A small motor drives each rotor of a toy quadcopter through one gear stage, and this is the motor's pinion. Its shaft is 1.0 mm in diameter and sticks out 5 mm from the motor's face. The mating acetal gear has 57 teeth, module 0.3, 20° pressure angle and a profile shift of −0.3; it runs 10.2 mm from the motor's axis, with its 2.0 mm face between 1.0 and 3.0 mm from the motor. The pinion must turn 5.18 times as fast as that gear, up to about 32,000 rpm, and passes 1.3 mN·m at most. It is greased once and never adjusted. Four go into each aircraft, or 400,000 a year.

The ratio and centre distance leave 11 teeth. So few would be undercut at standard proportions, so I shift the profile by +0.3, which thickens their roots and matches the gear's −0.3. Both gears are thinned slightly, for 0.1 mm of backlash in all.

The load is small: 1.3 mN·m at 1.65 mm radius is 0.8 N. A moulded plastic pinion carries that, and PA6 runs well against acetal. At this number, injection moulding costs far less than cutting brass.

It is 3.0 mm long, 0.5 mm past the gear at each end, so where exactly it stops on the shaft doesn't matter. The bore is 0.95 mm, held to ±0.03, which still grips by 0.02 mm at its largest. Teeth and bore are formed on the same side of the mould so that they run true, and the gate is on an end face.

The model, in CadQuery:

```python
"""Pinion."""

import math
import cadquery as cq

MODULE = 0.3
PINION_TEETH = 11
PRESSURE_ANGLE, SHIFT, BACKLASH = 20, 0.3, 0.1
PINION_FACE = 3.0
MOTOR_SHAFT_D = 1.0
GRIP = 0.05


def slope(degrees):
    return math.tan(math.radians(degrees))


def polar(r, degrees):
    return r * math.cos(math.radians(degrees)), r * math.sin(math.radians(degrees))


def gear_outline(teeth, shift):
    """Involute teeth, the first one on +x."""
    pitch_r = MODULE * teeth / 2
    base_r = pitch_r * math.cos(math.radians(PRESSURE_ANGLE))
    tip_r, root_r = pitch_r + MODULE * (0.9 + shift), pitch_r - MODULE * (1.25 - shift)
    involute = lambda r: math.degrees(math.tan(a := math.acos(min(base_r / r, 1))) - a)
    thick = MODULE * (math.pi / 2 + 2 * shift * slope(PRESSURE_ANGLE)) - BACKLASH / 2
    half = lambda r: math.degrees(thick / 2 / pitch_r) + involute(pitch_r) - involute(r)
    step = 360 / teeth
    middle_r = (base_r + tip_r) / 2
    outline = cq.Workplane("XY").moveTo(*polar(root_r, -half(base_r)))
    for middle in (k * step for k in range(teeth)):
        outline = (
            outline
            .lineTo(*polar(base_r, middle - half(base_r)))
            .threePointArc(polar(middle_r, middle - half(middle_r)), polar(tip_r, middle - half(tip_r)))
            .lineTo(*polar(tip_r, middle + half(tip_r)))
            .threePointArc(polar(middle_r, middle + half(middle_r)), polar(base_r, middle + half(base_r)))
            .lineTo(*polar(root_r, middle + half(base_r)))
            .lineTo(*polar(root_r, middle + step - half(base_r)))
        )
    return outline.close()


def make_pinion():
    return (
        gear_outline(PINION_TEETH, SHIFT)
        .extrude(PINION_FACE)
        .faces(">Z")
        .workplane(origin=(0, 0, PINION_FACE))
        .hole(MOTOR_SHAFT_D - GRIP)
    )


result = make_pinion()
```
